This is the load-carrying underside of a 35 g jet-shaped toy quadcopter; 100,000 are needed a year. Heights are from the floor; x runs aft and y to the right from the middle. It holds four upright motors, 7 mm across and 16.5 long, front faces at 20.4, at (-40, 0), (40, 0) and (2, ±31), each under a 36 mm propeller and with two 0.7 mm leads to the middle. Each motor gets a cap from above, whose strip covers the leads and whose two hanging loops, 10.3 at their lowest, snap onto this part. An upper shell with seven screw bosses closes on it at 21, and at 19.6 along a nose that reaches x = -111.8. A circuit board lies at 20.6, with a push switch near its middle. Beneath it, a cell 32 × 17 × 7.5 centred at x = 2 sits in a cover that meets the underside at 14.5. Two sockets hang from the board: the cell's at (-16.8, -5.6), ahead of the cell, and the charging socket at (-18.8, 16), whose plug, 6 mm along x and 3.8 along y, comes from below. Each motor lifts 0.21 N and pushes down 3.2 N in a hard landing. A tilted landing puts 8 N up under one motor. It gets dropped indoors.

The 8 N under one motor sets the structure. I mould it in PP, which is light and bends before it breaks, with 0.75 mm walls.

Each motor stands in a cup on an arm 4.4 mm wide. The arm is a channel, so it also carries the leads, and it deepens from 3.4 to 4.7 mm toward its root. Where the root flares, 16.8 mm from the shaft, 8 N gives about 15 MPa, half of PP's yield. Opposite arms run on as two crossed beams over the cell, and these carry the board under its switch.

Three crush ribs, 6.91 mm across, grip each 7 mm can, and a ledge at 3.9 takes its push. The cups' slots run out downward, so the mould needs no slides.

Three ball-ended legs hold the cups 1.2 mm off the floor. Seven towers take the shell's screws from below, and ramped lips lead the battery cover in.

CAD program (build123d, mm):

```python
"""Lower frame."""

import math
from bisect import bisect
from functools import cache
from itertools import accumulate
from build123d import *

ROTOR_X, WING_ROTOR_X, WING_ROTOR_Y = 40, 2, 31
ROTORS = {
    "front": (-ROTOR_X, 0, 0, 77, "A"),
    "left": (WING_ROTOR_X, -WING_ROTOR_Y, 90, 46, "B"),
    "rear": (ROTOR_X, 0, 180, 103, "A"),
    "right": (WING_ROTOR_X, WING_ROTOR_Y, 270, 97, "B"),
}
SHAFTS = [rotor[:2] for rotor in ROTORS.values()]
DUCT_R = 19.6
SEAM = 21  # where the shell meets the frame
NOSE_SEAM = 19.6  # the same along the nose's chine
BELLY = 14.5  # underside of the frame and its arms
WALL = 0.75
DRAFT = 1
SLOPE = math.tan(math.radians(DRAFT))
FLOOR = BELLY + WALL
PLAY = 0.15  # a side, between mouldings that locate each other
FUSELAGE = [(-65, 0), (-64.5, 6), (-63.2, 9.6), (-67, 17.6), (-45, 24.8), (-34, 25.3), (-14, 24.8), (12, 17), (18, 20.3), (28, 27.4), (33.6, 25.3), (36.2, 17), (36.2, 0)]
CORNER_R = 1.2
NOSE = [(-111.8, 0.4, 19.9, 2, 19.2), (-111.5, 1, 20.2, 2, 18.8), (-110.6, 1.7, 20.6, 2, 18.4), (-109, 2.4, 21.1, 2, 18.1), (-104, 4, 22.5, 2, 17.8), (-98, 5.6, 23.9, 2, 17.5),
        (-90, 7.3, 25.2, 2.1, 17.1), (-82, 8.7, 27.3, 2.2, 16.8), (-72, 9.8, 28.2, 2.1, 16.6), (-56, 10.7, 28.6, 1.9, 16.4)]
KEEL_FULL = 2
NOSE_ROOM_FROM = 3  # the nose is hollow from this row on
PIP_D = 0.8
PILOT_D = 1.1
CLEAR_D = 1.7
BOSS_D = 3
POCKET_D = 3.2
SHELL_SCREWS = [(-89, 0), *[(x, side * y) for x, y in ((-58, 17.2), (-24.5, 19.8), (24, 17.8)) for side in (-1, 1)]]
HEAD_SEAT, BOSS_Z, SPIGOT = 18.3, 19.1, 0.8
UNDERSIDE = [(-64.4, 0), (-63.8, 6), (-62.4, 9.2), (-65.6, 15.7), (-45, 22.4), (-34, 22.9), (-14, 22.4), (13, 14.6), (19.4, 17.9), (28, 25.4), (33.2, 24.4), (35.2, 16.8), (35.2, 0)]
ARM_W, ARM_SEAM, ARM_ROOT_SEAM = 4.4, 17.9, 19.2  # the channel deepens toward its root; the cap's strip lies on it
ARM_END = DUCT_R + WALL
FLARE_L, FLARE_W = 3, 1  # each side of an arm blends into the opening's wall
CHANNEL_W = 2
POD_R, POD_FOOT_R, POD_BOTTOM = 4.4, 3.6, 1.2
SLOT_W, SLOT_TOP, SLOT_ANGLE = 2.4, 15, 60
LEDGE_R = 2.9
RIB_GRIP = 0.09
LEAD_IN = 0.3
SEAT_R, SEAT_TOP_R, RIB_W, RIB_L = 3.52, 3.68, 1.8, 2.8
LEAD_SLOT_FROM, LEAD_SLOT_END = 0.8, 6
CLIP_END = 10.3
CLIP_BAR = 1
LUG_W, LUG_Y, LUG_Z, LUG_H = 1.1, POD_R + 0.5, CLIP_END + CLIP_BAR + PLAY, 2.2
MARKS = {"A": 1, "B": 2}
MARK_PITCH = 1.5
MARK_H = 0.2
ARM_MARK_R = 8
NOSE_LEG = (-69.3, 0, [(2.6, 2.6), (3.3, 3.8), (3.7, 8), (4, 17.4)])
MAIN_LEG = (30.4, 21.4, [(2, 2), (2.9, 10), (3.1, 15.1)])
LEGS = [NOSE_LEG, MAIN_LEG, (MAIN_LEG[0], -MAIN_LEG[1], MAIN_LEG[2])]
COVER_L = 40.6
COVER_W = 22.4
COVER_R = 1.5
CELL_X = 2
CELL_L = 32
CELL_W = 17
CELL_ROOM = 0.5
BAY_FROM, BAY_TO, BAY_W = -19, CELL_X + CELL_L / 2 + CELL_ROOM, CELL_W + 2 * CELL_ROOM
ROOF_Z, SPINE_W, BUTTRESS, HAUNCH = 16.8, 4.6, 1.8, 1.3  # the arms run on over the cell as a cross of two beams, which carries the board
STOP_T, STOP_W, STOP_Z = 0.9, 4, 13.3  # a ramped stop at each end of the cell
LIP_T, LIP_H, LIP_L, LIP_RAMP = 1.1, 1.5, 1.8, 0.6  # a ramped lip leads in each corner of the cover
COVER_SCREWS = [(-16.5, -13), (16.5, 13)]
BOARD_Z = 20.6
BOARD_SCREWS = [(-16.5, 11.8), (16.5, -11.8)]
BOARD_PINS = COVER_SCREWS  # on the posts that the cover is screwed to
PIN_D, PIN_H = 1.4, 1.4
BT_W = 6
BT_T = 3.8
CHARGE_AT, CHARGE_WAY, CHARGE_PLAY = (-18.8, 16), 270, 0.2
MOTOR_D = 7
MOTOR_L = 16.5
MOTOR_TOP = 20.4
HIGH = (Align.CENTER, Align.CENTER, Align.MAX)
AHEAD = (Align.MIN, Align.CENTER, Align.MIN)


def level(z):
    return Plane.XY.offset(z)


def arm_places(z=0):
    """At each shaft, with +x along its arm toward the body."""
    return [Location((x, y, z), (0, 0, way)) for x, y, way, *_ in ROTORS.values()]


def outline(half, z, radius=CORNER_R, inset=0):
    """A symmetric outline from its right half, with round corners."""
    corners = [(x, -y) for x, y in half] + [(x, y) for x, y in reversed(half) if y]
    with BuildSketch(level(z)) as sketch:
        Polygon(*corners, align=None)
        if inset:
            offset(amount=-inset, kind=Kind.INTERSECTION)
        if radius:
            fillet([v for v in sketch.vertices() if is_corner(v, sketch.edges())], radius)
    return sketch.sketch


def is_corner(vertex, edges):
    first, second = [e.tangent_at(0) for e in edges if vertex.distance_to(e) < 1e-6]
    return first.cross(second).length > 0.01


def spun(profile):
    """A solid of revolution about z, from the radius and height of its outside, bottom to top."""
    with BuildPart() as part:
        with BuildSketch(Plane.XZ):
            Polygon((0, profile[0][1]), *profile, (0, profile[-1][1]), align=None)
        revolve(axis=Axis.Z)
    return part.part


def cone(radius, z, to, lean=SLOPE):
    """A drafted round body that has this radius at z and grows by lean toward the height to."""
    return spun(sorted([(radius, z), (radius + lean * abs(to - z), to)], key=lambda p: p[1]))


def arch(x, half, base, crest, full):
    """A section across x that stands on base and rises (or hangs) to crest; full: 2 is an ellipse."""
    rise, lean = crest - base, min(3 * SLOPE * abs(crest - base), half / 2)
    turns = [k * math.pi / 200 for k in range(201)]
    ups = [abs(math.sin(t)) ** (2 / full) if 0 < k < 200 else 0 for k, t in enumerate(turns)]
    fine = [Vector(x, (half - lean * up) * math.copysign(abs(math.cos(t)) ** (2 / full), math.cos(t)), base + rise * up) for t, up in zip(turns, ups)]
    run = [0, *accumulate((b - a).length for a, b in zip(fine, fine[1:]))]
    spots = [(bisect(run, s := run[-1] * k / 8) - 1, s) for k in range(1, 8)]
    points = [fine[0], *(fine[i] + (fine[i + 1] - fine[i]) * ((s - run[i]) / (run[i + 1] - run[i])) for i, s in spots), fine[-1]]
    ways = [Vector(0, -lean - abs(half) / 8, way * rise).normalized() * (run[-1] / 8) for way in (1, -1)]
    curve = Edge.make_spline(points, ways, parameters=list(range(9)), scale=False)
    return Face(Wire([curve, Edge.make_line(points[-1], points[0])]))


def even(rows, count):
    """Rows at even steps, on curves that pass through the given ones and never overshoot them."""
    steps = [math.dist(a[:3], b[:3]) for a, b in zip(rows, rows[1:])]
    rates = [[(v - u) / h for u, v in zip(a, b)] for a, b, h in zip(rows, rows[1:], steps)]
    slopes = [rates[0], *([2 * p * q / (p + q) if p * q > 0 else 0 for p, q in zip(a, b)] for a, b in zip(rates, rates[1:])), rates[-1]]
    out = []
    for i in range(count):
        s, k = i * sum(steps) / (count - 1), 0
        while k < len(steps) - 1 and s > steps[k]:
            s, k = s - steps[k], k + 1
        t, h = s / steps[k], steps[k]
        out.append([(1 + 2 * t) * (1 - t) ** 2 * a + t * (1 - t) ** 2 * h * p + t * t * (3 - 2 * t) * b + t * t * (t - 1) * h * q for a, b, p, q in zip(rows[k], rows[k + 1], slopes[k], slopes[k + 1])])
    return out


def fairing(rows):
    """A smooth body along x through rows of x, half width, crest, fullness and base."""
    with BuildPart() as part:
        loft([arch(x, half, base, crest, full) for x, half, crest, full, base in even(rows, 24)])
    return part.part


@cache
def lower_nose(wall=0):
    """The nose below its chine; with a wall, the room inside it, open upward."""
    if not wall:
        return fairing([(x, half, keel, KEEL_FULL, NOSE_SEAM) for x, half, _, _, keel in NOSE])
    with BuildPart() as room:
        add(fairing([(x, half - 1.4 * wall, keel + wall, KEEL_FULL, NOSE_SEAM + 0.1) for x, half, _, _, keel in NOSE[NOSE_ROOM_FROM:]]))
    return room.part


def leg(profile, wall=0):
    """A post on a ball foot; with a wall, its core."""
    ball = profile[0][1]
    rows = [(r - wall, z) for r, z in profile]
    if wall:
        rows.append((rows[-1][0] + SLOPE * 2, rows[-1][1] + 2))
    with BuildPart() as part:
        with BuildSketch(Plane.XZ):
            with BuildLine():
                RadiusArc((0, ball - rows[0][0]), rows[0], -rows[0][0])
                Polyline(*rows, (0, rows[-1][1]), (0, ball - rows[0][0]))
            make_face()
        revolve(axis=Axis.Z)
    return part.part


def pod_bore():
    """The motor's seat: a ledge, and a drafted bore with three crush ribs; under it the room where the leads turn."""
    ledge, grip = MOTOR_TOP - MOTOR_L, (MOTOR_D - RIB_GRIP) / 2
    with BuildPart() as bore:
        add(spun([(SEAT_R, ledge), (SEAT_TOP_R, ARM_SEAM)]))
        with BuildSketch(level(ledge)), PolarLocations(POD_R - 1, 3, 60):
            Rectangle(2, RIB_W)
        extrude(amount=ARM_SEAM - ledge, taper=DRAFT, mode=Mode.SUBTRACT)
        add(spun([(LEDGE_R - 0.3, POD_BOTTOM + WALL), (LEDGE_R, ledge), (grip, ledge), (grip, ledge + RIB_L), (grip + 0.14, ARM_SEAM)]))
    return bore.part


def under_strip():
    """About a shaft: all that lies under the seam between the arm and its cap."""
    with BuildPart() as part:
        with BuildSketch(Plane.XZ):
            Polygon((-2 * POD_R, 0), (ARM_END + 1, 0), (ARM_END + 1, ARM_ROOT_SEAM), (ARM_END, ARM_ROOT_SEAM), (POD_R, ARM_SEAM), (-2 * POD_R, ARM_SEAM), align=None)
        extrude(amount=2 * POD_R, both=True)
    return part.part


def arm_and_pod():
    """About its shaft, the arm along +x: a beam that flares at its root, and a slotted cup with two lugs."""
    half, end = ARM_W / 2 - SLOPE * (ARM_SEAM - BELLY), DUCT_R + WALL / 4
    with BuildPart() as part:
        with BuildSketch(level(BELLY)):
            side = [(0, half), (end - FLARE_L, half), (end - FLARE_L / 2.5, half + FLARE_W / 3), (end - WALL / 3, half + FLARE_W), (end, half + FLARE_W)]
            Polygon(*[(x, -y) for x, y in side], *side[::-1], align=None)
        extrude(amount=ARM_ROOT_SEAM - BELLY, taper=-DRAFT)
        add(under_strip(), mode=Mode.INTERSECT)
        add(spun([(POD_FOOT_R, POD_BOTTOM), (POD_R - 0.18, MOTOR_TOP - MOTOR_L - 0.3), (POD_R, ARM_SEAM)]))
        fillet(part.edges().group_by(Axis.Z)[0], 0.8)
        with BuildSketch(Plane.YZ):
            Polygon((POD_R - 0.3, LUG_Z), (LUG_Y, LUG_Z), (LUG_Y, LUG_Z + 0.5), (POD_R + 0.07, LUG_Z + LUG_H), (POD_R + 0.01, ARM_SEAM), (POD_R - 0.3, ARM_SEAM), align=None)
            mirror(about=Plane.YZ)
        extrude(amount=LUG_W / 2, both=True)
        add(pod_bore(), mode=Mode.SUBTRACT)
        for angle in (180 - SLOT_ANGLE, 180 + SLOT_ANGLE):
            add(pod_slot(SLOT_TOP, LEDGE_R - 0.7, POD_R + 1, SLOT_W / 3).rotate(Axis.Z, angle), mode=Mode.SUBTRACT)
        add(pod_slot(FLOOR + 0.5, LEAD_SLOT_FROM, LEAD_SLOT_END), mode=Mode.SUBTRACT)
    return part.part


def pod_slot(top, start, end, radius=0):
    """A slot through the cup's wall that runs out downward."""
    with BuildPart() as part:
        with BuildSketch(Plane.YZ.offset(start)) as section:
            Trapezoid(SLOT_W + top * SLOPE, top, 90 - DRAFT, align=(Align.CENTER, Align.MIN))
            if radius:
                fillet(section.vertices().group_by(Axis.Y)[-1], radius)
        extrude(amount=end - start)
    return part.part


def frame_duct(wall=0):
    return cone(DUCT_R + wall - SLOPE, SEAM + 1, 0)


def posts():
    return BOARD_SCREWS + BOARD_PINS


@cache
def frame_hollow(wall):
    """The hollow of tub, nose and legs inside walls of this thickness."""
    lean = wall / (SEAM - BELLY)
    at_floor = [(a + (x - a) * lean, b + (y - b) * lean) for (a, b), (x, y) in zip(UNDERSIDE, FUSELAGE)]
    with BuildPart() as room:
        loft([outline(at_floor, BELLY + wall, 0, 1.07 * wall), outline(FUSELAGE, SEAM, 0, 1.07 * wall)], ruled=True)
        add(lower_nose(wall))
        extrude(lower_nose(wall).faces().sort_by(Axis.Z)[-1], amount=SEAM - NOSE_SEAM, dir=(0, 0, 1))
        for x, y, profile in LEGS:
            with Locations((x, y)):
                add(leg(profile, wall))
        with Locations(*SHAFTS):
            add(frame_duct(wall), mode=Mode.SUBTRACT)
    return room.part


def root_notch(start):
    """Along an arm from start: the notch in the duct's wall that takes a motor cap's root."""
    with BuildPart() as part:
        with BuildSketch(Plane.YZ.offset(start)), Locations((0, ARM_SEAM - 1)):
            Trapezoid(ARM_W + 2 * PLAY, SEAM - ARM_SEAM + 2, 90 + DRAFT, align=(Align.CENTER, Align.MIN))
        extrude(amount=ARM_END + PLAY - start)
        add(under_strip(), mode=Mode.SUBTRACT)
    return part.part


def spine():
    """Two crossed beams that join opposite arms and carry the board right under its switch."""
    with BuildPart() as beams:
        with BuildSketch(level(BELLY)):
            Rectangle(2 * ROTOR_X, SPINE_W)
            with Locations((WING_ROTOR_X, 0)):
                Rectangle(SPINE_W, 2 * WING_ROTOR_Y)
            with Locations(*arm_places()), Locations((DUCT_R, 0)):  # a buttress behind each root
                Trapezoid(SPINE_W + 2 * BUTTRESS, BUTTRESS, 45, rotation=-90, align=(Align.CENTER, Align.MIN))
        extrude(amount=BOARD_Z - BELLY, taper=0.6 * DRAFT)
        add(frame_hollow(WALL / 2), mode=Mode.INTERSECT)
    return beams.part


def channels():
    """From each cup along its arm and beam; the floor steps up over the cell, and the beams' walls run through where they cross."""
    with BuildPart() as part:
        with BuildSketch(level(FLOOR)):
            for place, shaft in zip(arm_places(), SHAFTS):
                with Locations(place):
                    Rectangle(math.dist(shaft, (WING_ROTOR_X, 0)) - SPINE_W / 2, CHANNEL_W, align=AHEAD[:2])
            with Locations((WING_ROTOR_X, 0)):
                Rectangle(CHANNEL_W, CHANNEL_W)
        extrude(amount=SEAM - FLOOR, taper=-0.6 * DRAFT)
        add(bay_opening(WALL), mode=Mode.SUBTRACT)
    return part.part


def bay_opening(wall=0):
    """Where the cell and its socket pass through the floor; with a wall, grown by so much."""
    with BuildPart() as part:
        with BuildSketch(level(BELLY)), Locations(((BAY_FROM + BAY_TO) / 2, 0)):
            RectangleRounded(BAY_TO - BAY_FROM + 2 * wall, BAY_W + 2 * wall, 0.5)
        extrude(amount=ROOF_Z - HAUNCH + wall / 2 - BELLY, taper=DRAFT)
        top = part.faces().sort_by(Axis.Z)[-1]
        size = top.bounding_box().size
        with BuildSketch(level(ROOF_Z + wall)), Locations(((BAY_FROM + BAY_TO) / 2, 0)):
            RectangleRounded(size.X - 2 * HAUNCH - wall, size.Y - 2 * HAUNCH - wall, 0.5)
        loft([top, *part.pending_faces], ruled=True)
    return part.part


def cell_stops():
    with BuildPart() as part:
        for way in (-1, 1):
            face = CELL_X + way * (CELL_L / 2 + CELL_ROOM)
            top = BELLY if way > 0 else ROOF_Z
            with BuildSketch(level(top)), Locations((face + way * STOP_T / 2, 0)):
                Rectangle(STOP_T, STOP_W)
            extrude(amount=STOP_Z - top, taper=0.6 * DRAFT)
            chamfer(part.edges().filter_by_position(Axis.Z, 0, STOP_Z).sort_by_distance((face, 0, STOP_Z))[0], STOP_T / 2)
    return part.part


def cover_lips():
    with BuildPart() as lips:
        with BuildSketch(level(BELLY)):
            add(cover_outline(-PLAY - LIP_T))
        extrude(amount=-LIP_H, taper=DRAFT)
        for z, gap in ((BELLY, PLAY), (BELLY - LIP_H / 2.5, PLAY + 0.02), (BELLY - LIP_H, PLAY + LIP_RAMP)):
            with BuildSketch(level(z)):
                add(cover_outline(-gap))
        loft(ruled=True, mode=Mode.SUBTRACT)
        with Locations((0, 0, BELLY)), GridLocations(COVER_L + LIP_L, COVER_W + LIP_L, 2, 2):
            Box(3 * LIP_L, 3 * LIP_L, LIP_H, align=HIGH, mode=Mode.INTERSECT)
    return lips.part


def charge_place(z=0):
    return Location((*CHARGE_AT, z), CHARGE_WAY)


def charge_port():
    """The opening in the belly that leads the charging lead's plug on to its socket."""
    with BuildPart() as part:
        for z, gap in ((BELLY, CHARGE_PLAY + LEAD_IN), (BELLY + LEAD_IN, CHARGE_PLAY), (FLOOR, CHARGE_PLAY)):
            with BuildSketch(level(z)), Locations(charge_place()):
                RectangleRounded(BT_T + 2 * gap, BT_W + 2 * gap, 2 * gap)
        loft(ruled=True)
    return part.part


def screw_towers():
    """As far as they stand inside the frame's skin."""
    with BuildPart() as towers:
        with Locations(*SHELL_SCREWS):
            add(cone(POCKET_D / 2 + WALL, BOSS_Z + SPIGOT, BELLY))
        add(frame_hollow(WALL / 2), mode=Mode.INTERSECT)
    return towers.part


def screw_pocket():
    seat = BOSS_D / 2 + PLAY
    return spun([(POCKET_D / 2 + 6 * SLOPE, HEAD_SEAT - 6), (POCKET_D / 2, HEAD_SEAT), (CLEAR_D / 2, HEAD_SEAT), (CLEAR_D / 2, BOSS_Z), (seat, BOSS_Z), (seat, SEAM + 1)])


@cache
def make_lower_frame():
    with BuildPart() as frame:
        loft([outline(UNDERSIDE, BELLY), outline(FUSELAGE, SEAM)], ruled=True)
        add(lower_nose())
        for x, y, profile in LEGS:
            with Locations((x, y)):
                add(leg(profile))
        with Locations(*SHAFTS):
            add(frame_duct(), mode=Mode.SUBTRACT)
        add(frame_hollow(WALL), mode=Mode.SUBTRACT)
        # arms, the beams that join them, the leads' channels, and the notches that take the caps' roots
        add(spine())
        add(bay_opening(), mode=Mode.SUBTRACT)
        with Locations(*arm_places()):
            add(arm_and_pod())
            add(root_notch(POD_R + 1), mode=Mode.SUBTRACT)
        add(channels(), mode=Mode.SUBTRACT)
        for place, rotor in zip(arm_places(BELLY), ROTORS.values()):
            with Locations(place * Location((ARM_MARK_R, 0))), GridLocations(MARK_PITCH, 0, MARKS[rotor[-1]], 1):
                Cylinder(PIP_D / 2, MARK_H, align=HIGH)
        # towers for the shell's screws: a pocket from below, a seat for the boss above
        add(screw_towers())
        with Locations(*SHELL_SCREWS):
            add(screw_pocket(), mode=Mode.SUBTRACT)
        # what locates the cell and its cover, the charging port, and the posts of board and cover
        add([cell_stops(), cover_lips()])
        add(charge_port(), mode=Mode.SUBTRACT)
        with Locations(*posts()):
            add(cone(BOSS_D / 2, BOARD_Z, FLOOR))
        with Locations(*BOARD_PINS):
            add(spun([(PIN_D / 2, BOARD_Z), (PIN_D / 2, BOARD_Z + PIN_H - LEAD_IN), (PIN_D / 2 - LEAD_IN, BOARD_Z + PIN_H)]))
        with Locations(*BOARD_SCREWS):
            add(spun([(PILOT_D / 2 - 0.05, BELLY), (PILOT_D / 2, BOARD_Z - 0.2), (PILOT_D / 2 + 0.2, BOARD_Z)]), mode=Mode.SUBTRACT)
        with Locations(*COVER_SCREWS):
            add(spun([(PILOT_D / 2 + LEAD_IN, BELLY), (PILOT_D / 2, BELLY + LEAD_IN), (PILOT_D / 2 - 0.05, BOARD_Z - 1)]), mode=Mode.SUBTRACT)
    return frame.part


def cover_outline(inset=0):
    with BuildSketch() as sketch:
        RectangleRounded(COVER_L - 2 * inset, COVER_W - 2 * inset, COVER_R - inset)
    return sketch.sketch


result = make_lower_frame()
```
